- Closes the front of a splashproof compact camera round its moving lens; a lens cover slides over it. 200,000 a year.
- Datum, mm: x from the centre, y down from the top, z forward from the eyepiece.
- Lens ring: 35 across at (−3, 34.5), turns and slides. Lip seal 41 across, front face z 39.7.
- Cover: lugs 1.2 thick, running 0.15 above the shell behind, whose edge is an arc of radius 600, crown z 37.7. Sprung 2 mm ball at (19.7, 58).
- Flash pin 1.5 at (−29.5, 5); lock pin 2.2 at (17.7, 53.3).
- Vent disc 9, open 5, at (19, 21). Window 14.5 x 6.2 at (−8.6, 9.8).
- Gears to keep on, front faces z 38.5: axes (9.9, 11) and (1.6, 9.9).
- Cover's finger, which folds the flash: 1.2 thick, y 1.65 to 3.25, 0.15 above the same shell edge as the lugs.
- Lock pin's (pawl's) lip seal 5.4 across, front face z 39.4.
- Behind the window: range sensor at (−13.2, 9.8), front face z 39.8; finder at (−6.3, 9.8).
- To hold: latch noses from (−56.7, 23) and (−56.7, 45), front faces z 17.25; battery 17 across, along y at x 50, z 25; flash capacitor 10 across, along y at x −31, z 40.4; flash spring's leg, along y at x −28.1, z 40.5.
- 1.6 mm screws from behind, seats at z: (−56, 17) and (−56, 52), 15.2; (−39.5, 15.5), 34.7; (10, 57.4), 9.6; (55.5, 14.5), 16.5.

The plate is an outer skin and also the seat for many small mechanisms, so one moulding should do both, all but its five screw posts. PC-ABS takes paint and knocks; the wall is 1.3 mm.

All five screws come from behind, so tapered posts reach back from the skin to their seats and no screw shows in front. Solid posts in one with the 1.3 mm skin would be 3.7 to 4.3 mm thick where they meet it, and sinks would show through the paint. So the skin carries only round sockets, 5 to 10 mm high, with walls 0.7 mm thick at the rim and under 0.8 mm at the foot, drafted 0.25° a side. Each post, with its screw hole, is a PC-ABS moulding of its own: in one with the plate, it would lock the socket's core in the mould. Its spigot is glued 4.5 mm deep into the socket, its shoulder on the rim sets the seat's height, and a groove lets the air out. Its 30 mm² of glue holds 150 N at 5 MPa, about one and a half times the pull of a 1.6 mm screw. That makes a million posts a year, in four lengths. The program draws the posts glued in, as one solid with the plate; for the moulds, they part at the sockets' rims. The stops over the latch's noses are kept short, so that the lower one clears the post at (−56, 52) by 0.8 mm.

The lens opening is 35.4 mm, which leaves 0.2 mm round the ring. Behind it, a collar with a 38 mm bore carries the seal. The lip can fold in that bore without being pinched.

The cover's slots are cut 1.45 mm above the shell's edge. With the lugs riding at 0.15 mm, 0.1 mm stays free above them. The right pair is flat under the arched slot, and keeps only 0.03 mm at its right ends.

The ball sits in a drafted bore whose raised rim keeps its centre guided. The vent gets a flat recess of 9.2 mm round a 5 mm hole. Two stubs end 0.3 mm in front of the gears, so these cannot work off their shafts.

The part in CadQuery (millimetres):

```python
"""Front plate, with its glued screw posts."""

import math
import cadquery as cq

WALL, RIB, DRAFT, GAP = 1.3, 1.2, 0.6, 0.2
HEIGHT, CORNER = 66, 10
MID = HEIGHT / 2
SCREW_L = 4.5
PILOT = 1.3
BOSS = 3.4
SOCKET_Z, SOCKET_D, SOCKET_T, SPIGOT_L = 30.5, 2.4, 0.7, 4.5  # thin sockets on the skin, which take the screw posts' spigots
PIN = 1.5
PLATE_ROWS = [(33, 60, -0.6, 66.6), (39, 56.9, -0.4, 66.4), (52, 48.5, 0, 66)]
SWELL_ROWS = [(-62, 38.2, 38.6), (-56, 39.1, 40.1), (-50, 39.6, 41.7), (-44, 40.3, 43.7), (-38, 41.2, 46.2), (-32, 42.2, 48.7), (-26, 43, 49.3), (-20, 43.3, 49.4), (-14, 43.3, 49.5)]  # x, z of crease and shoulder
SEAM = (2, 17.5), (50, 11.5)  # the seam sweeps between these points
BAND = 3.5
RAIL_Z, RAIL_R, FACE_Z = 37.7, 600, 41.6  # the cover runs on an arc
SLOT_H = 1.45
SLOT_Y = 3.6
COVER_EDGE = -16.3
COVER_LEFT = -21
COVER_BOW = 48
LUG_X = 12.5
LUG_L = 3
DETENT, DETENT_SEAT, DETENT_RIM, BALL = (19.7, 58), 36.2, 41.6, 2
BREATHER, BREATHER_D, BREATHER_T, BREATHER_HOLE = (19, 21, 40.2), 9, 0.2, 5  # under the cover, it lets the zoom's air in and out and keeps spray out
BOARD_T = 0.8
FINDER = (-6.3, 9.8)
SENSOR = (-13.2, 9.8)
SENSOR_Z = 36.3
DRIVE_TEETH = 21
CAM_TEETH = 21
CAM_ANGLE = 187.5
CAM_GEAR_T = 1.2
SPINDLE = 2.2
FLASH = (-29.5, 5)
FLASH_R = 5
COIL_Z = 40.5
COIL_R = 1.4
COIL_WIRE = 0.3
FLASH_BOARD_Z = 34.6
CAPACITOR = (-31, 25)
CAPACITOR_D = 10
CAPACITOR_L = 29
LENS = (-3, 34.5)
MODULE = 0.4
MOUTH_Z = 39.3
FIXED_BORE = 19
RING_R = 17.5
RING_TEETH, PINION_TEETH, ZOOM_TEETH, PINION_ANGLE, MOTOR_ANGLE = 92, 14, 30, -45, -104
GEAR_Z = 35.1
ZOOM_GEAR_T = 2
CAM_GEAR_Z = GEAR_Z + ZOOM_GEAR_T + GAP
PAWL = (20.7, 18.8)
PAWL_SEAL_Z = 39.4
RIM_Z = 8.4
CARTRIDGE = (-39.5, 20)
CARTRIDGE_R = 13
LATCH_X = -56.7
LATCH_Y = 23
LATCH_NOSES = (0, 22)
BARB_Z = SEAM[0][1] - BAND + RIB + 2.1
CELL = (50, 25)
CELL_Y = 19.5
CELL_D = 17
CELL_L = 34.5
CELL_RIBS = (CELL_Y + 7, CELL_Y + CELL_L - 7)
PLATE_SCREWS = [(-56, 17, SEAM[0][1] - BAND), (-56, 52, SEAM[0][1] - BAND)]
CHASSIS_SCREWS = [(CARTRIDGE[0], 15.5, CARTRIDGE[1] + CARTRIDGE_R + 0.5), (10, 57.4, RIM_Z), (55.5, 14.5, CELL[1] - CELL_D / 2 - RIB)]
SCREW_POSTS = [(x, y, z, max(SOCKET_Z, z + SCREW_L + 1)) for x, y, z in PLATE_SCREWS + CHASSIS_SCREWS]  # with the z of each socket's rim
Y, Z = cq.Vector(0, 1, 0), cq.Vector(0, 0, 1)


def polar(r, angle, about=(0, 0)):
    return about[0] + r * math.cos(math.radians(angle)), about[1] + r * math.sin(math.radians(angle))


def apart(*teeth):
    return MODULE * sum(teeth) / 2


PINION = polar(apart(RING_TEETH, PINION_TEETH), PINION_ANGLE)
ZOOM_MOTOR = polar(apart(PINION_TEETH, ZOOM_TEETH) - 0.07, MOTOR_ANGLE, PINION)  # glue and play only move it away
MOTOR_AXIS = (LENS[0] + ZOOM_MOTOR[0], LENS[1] + ZOOM_MOTOR[1])
FINDER_CAM = polar(apart(DRIVE_TEETH, CAM_TEETH), CAM_ANGLE, MOTOR_AXIS)


def outline(x0, x1, y0, y1, z, r):
    """A rounded rectangle at height z."""
    corners = [cq.Vector(x0, y0, z), cq.Vector(x1, y0, z), cq.Vector(x1, y1, z), cq.Vector(x0, y1, z)]
    wire = cq.Wire.makePolygon(corners, close=True)
    return wire.fillet2D(r, wire.Vertices())


def block(x0, x1, y0, y1, z0, z1, draft=0, r=0):
    """A block that narrows by its draft from z0 to z1."""
    long, wide, high = x1 - x0, y1 - y0, abs(z1 - z0)
    d = high * math.tan(math.radians(draft))
    middle = ((x0 + x1) / 2, (y0 + y1) / 2, (z0 + z1) / 2)
    plane = cq.Plane(middle, (1, 0, 0), (0, -1 if z1 > z0 else 1, 0))
    solid = cq.Workplane(plane).wedge(long, high, wide, d, d, long - d, wide - d)
    return solid.edges("|Z").fillet(r) if r else solid


def rod(at, d, length, way=Z, draft=0):
    """A round that narrows by its draft along its way."""
    at = cq.Vector(at)
    if draft:
        end = d / 2 - length * math.tan(math.radians(draft))
        return cq.Workplane(obj=cq.Solid.makeCone(d / 2, end, length, at, way))
    return cq.Workplane(obj=cq.Solid.makeCylinder(d / 2, length, at, way))


def rail_z(x, rise=0):
    return RAIL_Z - RAIL_R + math.sqrt((RAIL_R + rise) ** 2 - x**2)


def under_rail(rise=0):
    return (
        cq.Workplane("XZ", origin=(0, 90, 0))
        .moveTo(-90, rail_z(-90, rise))
        .threePointArc((0, rail_z(0, rise)), (90, rail_z(90, rise)))
        .lineTo(90, -30)
        .lineTo(-90, -30)
        .close()
        .extrude(110)
    )


def along_rail(section, x0, x1):
    """A section in y and z, swept along the rail's arc from x0 to x1."""
    a, b = [math.degrees(math.asin(x / RAIL_R)) for x in (x0, x1)]
    centre = RAIL_Z - RAIL_R
    return section.revolve(b - a, (0, centre, 0), (1, centre, 0)).rotate((0, 0, centre), (0, 1, centre), a)


def rail_bar(x0, x1, y0, y1, low, high):
    corners = [(y0, RAIL_Z + low), (y1, RAIL_Z + low), (y1, RAIL_Z + high), (y0, RAIL_Z + high)]
    return along_rail(cq.Workplane("YZ").polyline(corners).close(), x0, x1)


def both_rails(shape):
    return shape.union(shape.mirror("XZ", (0, MID, 0)))


def plan(rows, wall=0):
    return cq.Solid.makeLoft([outline(wall - half, half - wall, top + wall, bottom - wall, z, CORNER - wall) for z, half, top, bottom in rows])


def cover_slots():
    """The lugs run in the long ones; the cover's finger, which folds the flash, runs in the short one."""
    long_ones = both_rails(rail_bar(-LUG_X - LUG_L - 0.4, 70, -20, SLOT_Y, -1, SLOT_H))
    return long_ones.union(rail_bar(-28, -12, 1.25, SLOT_Y, -1, SLOT_H))


def arched(side, top, x=0):
    """A section in y and z at x: one side, an arc over the middle, and the same side mirrored."""
    far = [(HEIGHT - y, z) for y, z in side]
    return (
        cq.Workplane("YZ", origin=(x, 0, 0))
        .moveTo(*side[0])
        .lineTo(*side[1])
        .lineTo(*side[2])
        .threePointArc((MID, top), far[2])
        .lineTo(*far[1])
        .lineTo(*far[0])
        .close()
    )


def front_face(wall=0, x0=-24, flank=2.2):
    """The low right half of the front, over which the cover slides."""
    side = [(2.1 + flank * wall, 33), (2.2 + flank * wall, RAIL_Z + SLOT_H + 0.1), (3.1 + (flank - 0.5) * wall, FACE_Z - wall)]
    return along_rail(arched(side, FACE_Z + 0.6 - wall), x0 - wall, 64)


def cover_zone(more=0):
    """The cover's left edge, which bows out over the lens."""
    bow = rod((COVER_LEFT + COVER_BOW, MID, 30), 2 * (COVER_BOW + more - 0.3), 26, draft=-1.2)
    return bow.union(block(COVER_EDGE - more + 0.3, 90, -30, 96, 30, 56, -1.2))


def plate_body(wall=0):
    def section(x, crease, shoulder):
        side = [(0.8 * wall - 0.2, crease - 7), (1.4 + 0.8 * wall, crease - wall * (1 if x < -47 else 0.7)), (11 + wall / 3, shoulder - 1.05 * wall)]
        return arched(side, side[-1][1] + 0.5, x).val()

    swell = cq.Workplane(obj=cq.Solid.makeLoft([section(*row) for row in SWELL_ROWS]))
    return swell.cut(cover_zone(GAP + wall)).union(front_face(wall)).intersect(cq.Workplane(obj=plan(PLATE_ROWS, wall)))


def on_lens(x, y, z):
    return LENS[0] + x, LENS[1] + y, z


def front_pane(more, z0, z1):
    return block(SENSOR[0] - 2.6 - more, FINDER[0] + 5 + more, FINDER[1] - 3.1 - more, FINDER[1] + 3.1 + more, z0, z1, r=0.9 + more)


plate = plate_body().cut(plate_body(WALL))

posts = cq.Workplane()
for x, y, _, rim in SCREW_POSTS:  # sockets, since solid posts would sink the painted skin
    socket = rod((x, y, rim), SOCKET_D + 2 * SOCKET_T, 50 - rim, draft=-0.25)
    posts = posts.union(socket.cut(rod((x, y, rim), SOCKET_D, 50 - rim, draft=0.25)))
posts = posts.union(rod((*FLASH, COIL_Z + 0.3), 3.2, 9, draft=-DRAFT))
x = FLASH[0] + COIL_R + COIL_WIRE / 2
posts = posts.union(block(x, x + 1.2, FLASH[1] + 3.4, FLASH[1] + 5.8, COIL_Z - 0.8, 50, -DRAFT))  # holds the flash spring's leg
posts = posts.union(rod((*DETENT, DETENT_SEAT - 1), 3.7, 9, draft=-DRAFT))
posts = posts.union(rod(on_lens(*PAWL, PAWL_SEAL_Z), 5.6, 3))
posts = posts.union(rod((*BREATHER[:2], BREATHER[2] - 2 * BREATHER_T), BREATHER_D + 2, 3, draft=-DRAFT))
for y in LATCH_NOSES:  # these hold the latch's noses down
    posts = posts.union(block(LATCH_X - 0.9, LATCH_X + 0.9, LATCH_Y + y + 1.8, LATCH_Y + y + 4.4, 50, BARB_Z + 0.05, DRAFT))  # short, to clear the lower screw post
for x in (-12, 38):  # lips in the front shell
    posts = posts.union(both_rails(rail_bar(x, x + 8, SLOT_Y + 0.35, SLOT_Y + 1.35, -1, 1)))
posts = posts.union(block(-58, -57, 24, 44, 33.8, 37)).union(block(57, 58, 11, 13, 33.8, 37))
seal_seat = (
    cq.Workplane("XZ", origin=(*LENS, 0))
    .polyline([(FIXED_BORE, MOUTH_Z + 0.4), (RING_R + 3, MOUTH_Z + 0.4), (RING_R + 3.2, 52), (FIXED_BORE - 0.2, 52)])
    .close()
    .revolve(360, (0, 0, 0), (0, 1, 0))
)
posts = posts.union(seal_seat)  # the barrel seal's seat
for at, d in ((MOTOR_AXIS, 3), (polar(2.9, -90, FINDER_CAM), 2)):  # these keep the zoom gear and the finder gear on
    posts = posts.union(rod((*at, CAM_GEAR_Z + CAM_GEAR_T + 0.3), d, 3))
capacitor = rod((*CAPACITOR, FLASH_BOARD_Z + BOARD_T + CAPACITOR_D / 2), CAPACITOR_D + 0.3, CAPACITOR_L, Y)
posts = posts.union(block(CAPACITOR[0] - 3, CAPACITOR[0] + 3, 44, 45.3, 50, 44, DRAFT).cut(capacitor))
posts = posts.union(block(SENSOR[0] - 3.5, FINDER[0] + 5.8, FINDER[1] - 3.9, FINDER[1] + 3.9, SENSOR_Z + 3.6, 44))
for y in CELL_RIBS:
    posts = posts.union(block(CELL[0] - 4, CELL[0] + 4, y - 0.7, y + 0.7, 42, CELL[1] + CELL_D / 2 + GAP, DRAFT))
x, y = FLASH[0] + FLASH_R + 0.5, FLASH[1] + FLASH_R + 0.2  # these walls close the flash's well, and the finger's way into it
walls = (
    block(-70, x + 1.4, -9, y + 1.4, 50, 33, DRAFT)
    .union(block(x, COVER_EDGE - 0.5, SLOT_Y - 0.2, SLOT_Y + 1.3, 50, 33, DRAFT))
    .cut(block(-80, x, -20, y, 50, 32, -DRAFT))
    .cut(under_rail(0.02))
    .intersect(plate_body(WALL / 3))
)
posts = posts.union(walls).intersect(plate_body(WALL / 2).union(under_rail(0.5)))

plate = plate.cut(under_rail()).union(posts)
plate = plate.cut(cover_slots())
plate = plate.union(rod((*DETENT, DETENT_RIM), 3.6, 1, -Z))  # the rim keeps the ball's centre in its bore
plate = (
    plate.cut(rod((*LENS, 38), 2 * RING_R + 0.4, 6))
    .cut(rod((*FLASH, 38), PIN + 0.05, 5.4))
    .cut(rod((*DETENT, DETENT_SEAT), BALL + 0.05, 7, draft=-DRAFT))
    .cut(rod(on_lens(*PAWL, 38), SPINDLE + 0.12, 6))
)
plate = plate.cut(rod(on_lens(*PAWL, PAWL_SEAL_Z), 4, 0.9, draft=45))  # the pawl's seal bends into this countersink
plate = plate.cut(rod(BREATHER, BREATHER_D + GAP, 1, -Z, -DRAFT)).cut(rod(BREATHER, BREATHER_HOLE, 3))  # the breather's seat and hole
plate = (
    plate.cut(front_pane(0.1, 41, 44))
    .cut(block(FINDER[0] - 4.2, FINDER[0] + 4.2, FINDER[1] - 2.7, FINDER[1] + 2.7, 39, 42, r=0.8))
    .cut(rod((*SENSOR, 39), 3, 3))
)

for x, y, z, rim in SCREW_POSTS:  # moulded by themselves and glued into the sockets
    post = rod((x, y, z + RIB), BOSS, rim - z - RIB, draft=-0.85).union(rod((x, y, rim), SOCKET_D - 0.1, SPIGOT_L, draft=0.25))
    post = post.cut(rod((x, y, z), PILOT + 0.08, SCREW_L + 0.8, draft=0.85))
    post = post.cut(block(x - 0.2, x + 0.2, y + 0.95, y + 3, rim - 0.2, rim + SPIGOT_L + 1))  # lets the socket's air out
    plate = plate.union(post)  # the shoulder joins the socket's rim

result = plate
```
